Under each leg of a foundry truck is an opening through which the front wheel motor and the lamps are fitted. A removable cover must keep out sand and splashes. It carries nothing but itself.

Positions count from the opening's centre:

- Opening: 570 × 322 mm, corners of 20 mm radius.
- Leg floor around it: flat underside 85 mm above the ground, with six M6 threads at x = -280, 0 and 280, y = -181 and 181. The floor is welded into the leg and painted.
- Room: x from -320 to 320, y from -210 to 210. Nothing may hang lower than 75 mm above the ground.
- One person must be able to take it off from below.
- Needed: 40 a year, the same for left and right.

A flat sheet screwed on from below is enough, because the leg's floor gives a flat seat all round. I take 3 mm S235, laser-cut and powder-coated; it weighs under 6 kg.

At 620 × 390 mm it laps the opening by 25 mm at the ends and 34 mm along the sides, where the six threads are. The holes are 7.6 mm for M6, which leaves 0.8 mm all round for paint and for the floor's welding distortion.

With low button-head screws the lowest point is 79 mm above the ground. The outline is symmetrical, so one part fits either leg and either way round. The corners have an 8 mm radius, for the hands that work under the truck.

The part in build123d (millimetres):

```python
"""Belly cover."""

from build123d import *

CUT = Mode.SUBTRACT
CLEAR = {3: 3.4, 4: 4.5, 5: 5.5, 6: 6.6, 8: 9, 10: 11, 12: 13.5, 16: 17.5, 20: 22}
COVER_T = 3
BELLY_L = 620
BELLY_W = 390
BELLY_HOLES = [(x, y) for x in (-280, 0, 280) for y in (-181, 181)]


def holes(d, points):
    with Locations(*points):
        Circle(d / 2, mode=CUT)


with BuildPart() as cover:
    with BuildSketch():
        RectangleRounded(BELLY_L, BELLY_W, 8)
        holes(CLEAR[6] + 1, BELLY_HOLES)
    extrude(amount=COVER_T)

result = cover.part
```
